Parents need to see whether the toy is charging. A red and a green lamp sit on a board inside, and this part brings their light to the outside of the charging recess.

The recess's wall is 1.1 mm thick and has a 1.9 mm round hole. Take the wall's inner face and the hole's axis as datum. The board's top lies 2.5 mm below the axis, and the side of a metal socket 2.5 mm beside it.

Children will poke at it and pick at it from outside. It must not come out that way, and should end flush with the wall. It goes in from inside before the board does. Quantity: 50,000 a year, indoor use.

The part has to be clear and tough enough to be poked, which suits polycarbonate, moulded and polished.

A 1.8 mm pin fills the 1.9 mm hole and is 1.1 mm long, so it ends flush. Behind it the pipe steps up to 2.8 mm. That shoulder cannot pass the hole, so nobody can pull the part out from outside. Its ring face also takes the cement that holds it against a push inward.

The thick end runs 3.2 mm inward. It passes 1.1 mm above the board and 1.1 mm beside the socket. Being wider than the pin, it catches more of the lamps' light. It tapers slightly toward its end for draft, and the mould parts at the shoulder.

The part in build123d (millimetres):

```python
"""Light pipe."""

from build123d import *

PORT_WALL = 1.1
PIPE_D = 1.8


def turned(outline, axis=Axis.Z, plane=Plane.XZ, mode=Mode.ADD):
    """Revolves an outline of corners (radius, height); a third number rounds that corner."""
    with BuildSketch(plane) as section:
        Polygon(*[corner[:2] for corner in outline], align=None)
        for r, z, round_off in (corner for corner in outline if len(corner) == 3):
            fillet(section.vertices().sort_by_distance((r, z, 0))[0], round_off)
    revolve(section.sketch, axis, mode=mode)


with BuildPart() as pipe:
    turned([(0, -3.2), (1.3, -3.2), (1.4, 0), (PIPE_D / 2, 0), (PIPE_D / 2, PORT_WALL, 0.2), (0, PORT_WALL)])

result = pipe.part
```
